In a robot's wrist, two small ball bearings carry the input shaft of the last reducer. Something must keep their outer rings in the bore.

- Bearing bore: 16 mm in an aluminium body. The outer ring ends level with the flat floor round it.
- Threads in that floor: three M3, 8 mm deep, on a 25 mm circle.
- A turning neck of 10.5 mm diameter passes through the middle, at up to 5,100 rpm.
- The reducer's case surrounds the place with an opening of 36 mm.
- A turning disc passes 5 mm above the floor, and beyond a radius of 15 mm the case comes down to 4 mm; screw heads count.
- Axial thrust from the shaft: 45 N.
- Greased, closed in.
- 300 a year.

Only 4 to 5 mm of height is free, screw heads included, so this is a flat ring: 1.5 mm DC01 sheet, laser-cut and zinc-plated. With M3 button heads of 1.65 mm it stands 3.15 mm high, which leaves 1.85 mm under the disc and 0.85 mm under the case.

The hole is 13 mm. It covers the outer 1.5 mm of the bearing all round, and clears the turning neck by 1.25 mm. The outside is 34 mm, 1 mm short of the case's opening on each side, with room for the screw heads.

Thrust acts about 5 mm inside the screw circle. If three strips as wide as the heads carried it all, the bending stress would be 45 × 5.25/6.4 = 37 MPa, which is low for this steel. Three clearance holes of 3.4 mm complete it. Both faces are alike, so it can't go in the wrong way up.

The model, in CadQuery:

```python
"""Snout retainer."""

import cadquery as cq

CLEARANCE = {3: 3.4, 4: 4.5, 5: 5.5, 6: 6.6, 8: 9, 10: 11, 16: 18}

SNOUT_RETAINER_D = 34
RIM_T = 1.5

result = (
    cq.Workplane("XY")
    .circle(SNOUT_RETAINER_D / 2)
    .circle(6.5)
    .extrude(RIM_T)
    .cut(
        cq.Workplane("XY")
        .polarArray(25 / 2, 0, 360, 3)
        .circle(CLEARANCE[3] / 2)
        .extrude(RIM_T)
    )
)
```
